Backbone of the polisher's carriage. Datum: midway between the guide blocks, on the lower guide's centreline (x right, z up).

- Behind: four guide blocks at x ±359, z 0 and 300, each 112 x 70 mm, M8 on a 50 mm square.
- In front: gearmotor at (286, 200), spigot 130, four M12 on a 230 circle; encoder at (9, 200), M6 at ±48 vertically. Its 66 mm pinion passes through.
- M8 oil fittings at z -46, x ±341 and 179.
- Spindle box welded on in front, x -301 to 79, from z 27 up. Its deck lies on the top edge, z 418.
- Top edge: M10 oil cups at x -396, 179 and 409.
- Side edges: bellows, M5 at z -18, 152 and 322.

Room: 900 mm wide, down to z -120. The carriage group weighs 950 kg; polishing pushes up 3.7 kN, 275 mm ahead of the rails. 30 a year.

I use one S235 plate, 872 x 525 x 25 mm, laser-cut and welded into the carriage. Welding warps it, so the faces that locate things are milled afterwards: the four block seats and the gearmotor's register, 130.15 mm.

The weight shouldn't hang on M8 screws in shear. Each block sits in a pocket 5 mm deep, and the top walls of the two upper pockets rest on their blocks. They share 9.3 kN, which is about 11 MPa on an 82 x 5 mm contact. The lower pockets have 3 mm of play above and below, so they can't fight the upper ones.

The thickness of 25 mm allows for the pocket, a 10 mm counterbore for the screw head and 10 mm of steel between them. It also gives the edge threads room. The encoder's hole is 70 mm, so its pinion goes in from the front.

CAD program (FreeCAD, mm):

```python
"""Carriage plate, drawn lying on its back face: x right, y up, z toward the front.

The origin is the middle of the lower edge, 107 mm under the brief's datum. The constants are places in the machine, where that datum is at x -79, z 1320.
"""

import math
import FreeCAD as App
import Part
from FreeCAD import Vector

REGISTER_PLAY = 0.15
BEAM_Y = 1400
BEAM_D = 400
BEAM_FRONT = BEAM_Y - BEAM_D / 2
GUIDE_ZS = (1320, 1620)
BLOCK_W = 70
BLOCK_H = 55
BLOCK_HOLES = 50
BLOCK_XS = (-438, 280)
SEAT_T = 25
SEAT_Y = BEAM_FRONT - SEAT_T
BELLOWS_Z = 1214
BELLOWS_H = 516
PLATE_LEFT, PLATE_RIGHT, PLATE_Z, PLATE_TOP, PLATE_Y, PLATE_T = -515, 357, 1213, 1738, 1100, 25
PLATE_X, PLATE_W = (PLATE_LEFT + PLATE_RIGHT) / 2, PLATE_RIGHT - PLATE_LEFT
PLATE_BACK, BLOCK_Y = PLATE_Y + PLATE_T, SEAT_Y - BLOCK_H
BLOCK_SCREWS = [(x + a * BLOCK_HOLES / 2, z + b * BLOCK_HOLES / 2) for x in BLOCK_XS for z in GUIDE_ZS for a in (-1, 1) for b in (-1, 1)]
TRAVERSE_X = 207
TRAVERSE_Z = 1520
TRAVERSE_PCD = 230
TRAVERSE_SPIGOT = 130
ENCODER_X = -70
ENCODER_EARS = (-48, 48)
OIL_CUPS, OIL_TEE_X, OIL_PORT_XS, OIL_Z = (-475, 100, 330), 100, (-420, 262), 1274
EDGE_SCREWS = [(PLATE_Y + PLATE_T / 2, BELLOWS_Z + BELLOWS_H / 2 + z) for z in (-170, 0, 170)]
PITCH = {4: 0.7, 5: 0.8, 6: 1, 8: 1.25, 10: 1.5, 12: 1.75, 16: 2, 20: 2.5}
RIGHT = Vector(1, 0, 0)
BACK, LEFT = Vector(0, 1, 0), Vector(-1, 0, 0)


def polar(r, degrees):
    return r * math.cos(math.radians(degrees)), r * math.sin(math.radians(degrees))


def tan(degrees):
    return math.tan(math.radians(degrees))


def bolt_circle(diameter, count, start=0):
    return [polar(diameter / 2, start + 360 * k / count) for k in range(count)]


def holes(diameter, places):
    """Cutters for round holes through the plate."""
    return [Part.makeCylinder(diameter / 2, PLATE_T + 2, Vector(x, y, -1)) for x, y in places]


def bores(diameter, depth, places):
    """Cutters for flat-ended holes, each along -z of its place."""
    return [Part.makeCylinder(diameter / 2, depth, p, Vector(0, 0, -1)) for p in places]


def tapped(d, depth, places):
    """Cutters for blind tapped holes: thread, three pitches of core hole, and the drill's point. Each place is a point and the way out of the part."""
    pitch = PITCH[d]
    core = round(d - pitch, 1)
    tools = []
    for p, way in places:
        inward = way * -1
        thread = Part.makeCylinder(d / 2, depth, p, inward)
        core_hole = Part.makeCylinder(core / 2, 3 * pitch, p + inward * depth, inward)
        point = Part.makeCone(core / 2, 0, core / 2 / tan(59), p + inward * (depth + 3 * pitch), inward)
        tools.append(thread.multiFuse([core_hole, point]).removeSplitter())
    return tools


def on_face(z, points):
    return [Vector(x, y, z) for x, y in points]


TRAVERSE_BOLTS = [(TRAVERSE_X + x, TRAVERSE_Z + z) for x, z in bolt_circle(TRAVERSE_PCD, 4)]
OIL_PORTS = [(x, OIL_Z) for x in (*OIL_PORT_XS, OIL_TEE_X)]
BLOCK_SEAT, BLOCK_SEAT_DEPTH, BLOCK_SINK = (128, 76, 10), PLATE_BACK - BLOCK_Y, (15, 10)
BLOCK_SEATS = [(x, z) for x in BLOCK_XS for z in (GUIDE_ZS[0], GUIDE_ZS[1] - (BLOCK_SEAT[1] - BLOCK_W) / 2)]


def on_plate(points):
    return [(x - PLATE_X, z - PLATE_Z) for x, z in points]


def seat(x, y):
    """Cutter for a block's seat in the back face, with rounded corners."""
    w, h, r = BLOCK_SEAT
    box = Part.makeBox(w, h, BLOCK_SEAT_DEPTH, Vector(x - w / 2, y - h / 2, 0))
    return box.makeFillet(r, [e for e in box.Edges if e.BoundBox.ZLength > BLOCK_SEAT_DEPTH / 2])


height = PLATE_TOP - PLATE_Z
plate = Part.makeBox(PLATE_W, height, PLATE_T, Vector(-PLATE_W / 2, 0, 0))
plate = plate.cut(
    holes(TRAVERSE_SPIGOT + REGISTER_PLAY, on_plate([(TRAVERSE_X, TRAVERSE_Z)]))
    + holes(12, on_plate(TRAVERSE_BOLTS))
    + holes(70, on_plate([(ENCODER_X, TRAVERSE_Z)]))
    + holes(6, on_plate([(ENCODER_X, TRAVERSE_Z + z) for z in ENCODER_EARS]))
    + holes(8, on_plate(OIL_PORTS))
    + holes(9, on_plate(BLOCK_SCREWS))
)
plate = plate.cut([seat(x, y) for x, y in on_plate(BLOCK_SEATS)])
plate = plate.cut(bores(*BLOCK_SINK, on_face(PLATE_T, on_plate(BLOCK_SCREWS))))
plate = plate.cut(tapped(10, 14, [(Vector(x - PLATE_X, height, PLATE_T / 2), BACK) for x in OIL_CUPS]))
plate = plate.cut(tapped(5, 12, [(Vector(x, z - PLATE_Z, PLATE_BACK - y), way) for x, way in ((-PLATE_W / 2, LEFT), (PLATE_W / 2, RIGHT)) for y, z in EDGE_SCREWS]))

result = plate
Part.show(result)
```
